The lid of a parts washer is a shallow tray of 0.76 mm sheet, propped open by a sprung stay at its middle. A stiffener under the lid has to spread the stay's force over the lid's length.

Datum: the lid's underside, midway along it, 272 mm in front of the hinge axis; y towards the hinge.

- The stay's bracket, 23 mm wide, needs a flat face 15 mm below the lid's underside, from y -30 to 24.
- The bracket's pin, 11 mm below that face at y 0, takes a split pin 10 mm long from the lid's side, 13.7 mm to one side of the middle. The face must be open there to let it in.
- Stay force, 11 mm below that face: 118 N with the lid open, 16 N of it square to the lid; 190 N with the lid shut, nearly all along the lid towards its front.
- Room: the stiffener dips into the tank's mouth, 703 mm long, when the lid is shut.
- The lid's top must stay unpierced.
- Damp air, splashes of cleaner.
- Yearly need: 20,000.

Square to the lid the stay bends the sheet; along the lid it acts 11 mm below the bracket's face and twists it. A hat section answers both, because with the lid's sheet it closes into a box, which is stiff in twist.

The hat is 15 mm high, as the bracket asks. Its crown is 64 mm wide, so the flat reaches just past the bracket's end at y -30. A 12 mm brim on each side takes spot welds to the lid without piercing it. At 680 mm long it spans nearly the whole lid and still enters the tank's mouth.

The section is constant but for two windows beside the bracket, so it is punched and roll-formed from 0.76 mm DC01, and coated with the lid. That coat goes on after welding and hardly reaches the inside of the box beyond the ends and windows, so the bare steel there would rust in damp air. Cavity wax is therefore sprayed in once the lid's coat is baked and cool. A flexible lance, 400 mm long, goes in at each window, past the middle to the far end, and sprays as it is drawn back. The surplus drains before the lid is hung over the tank. The wax has to be a grade that the cleaner doesn't dissolve, as splashes can enter at the windows.

With 16 N at the middle of 680 mm, M = 16 x 0.68 / 4 = 2.7 N m. At the windows the hat's section modulus is about 300 mm³, so 9 MPa.

CAD program (FreeCAD, mm):

```python
"""Stiffener. Its origin is on the crown's lower face, 15 mm below the brief's datum; z points up to the lid."""

import FreeCAD as App
import Part
from FreeCAD import Vector

G22 = 0.76
HAT_L = 680
HAT_W = 64
HAT_H = 15
HAT_BRIM = 12
HAT_WINDOW, HAT_WINDOW_X, HAT_WINDOW_Y = (14, 30, 4), 20, 12  # on each side of the stay's bracket, for its split pin and the wax lance

outer, brim = HAT_W / 2, HAT_W / 2 + HAT_BRIM
inner = outer - G22
x = (HAT_W - G22) / 2

# Folded sheet, first with sharp bends
points = [
    (-brim, HAT_H - G22), (-outer, HAT_H - G22), (-outer, 0),
    (outer, 0), (outer, HAT_H - G22), (brim, HAT_H - G22),
    (brim, HAT_H), (inner, HAT_H), (inner, G22),
    (-inner, G22), (-inner, HAT_H), (-brim, HAT_H),
]
profile = Part.makePolygon([Vector(-HAT_L / 2, y, z) for y, z in points + points[:1]])
hat = Part.Face(profile).extrude(Vector(HAT_L, 0, 0))

# Outsides of the bends, then their insides
for depth, radius in ((0, 2 * G22), (G22, G22)):
    bends = []
    for e in hat.Edges:
        c = e.CenterOfMass
        if (e.Length > HAT_L - 1 and abs(abs(c.y) - x) < G22
                and abs(min(c.z, HAT_H - c.z) - depth) < 0.01):
            bends.append(e)
    hat = hat.makeFillet(radius, bends)

length, width, corner = HAT_WINDOW
windows = []
for way in (1, -1):
    window = Part.makeBox(length, width, G22,
                          Vector(way * HAT_WINDOW_X - length / 2, HAT_WINDOW_Y - width / 2, 0))
    upright = [e for e in window.Edges if e.BoundBox.ZLength > G22 / 2]
    windows.append(window.makeFillet(corner, upright))

result = hat.cut(windows)
Part.show(result)
```
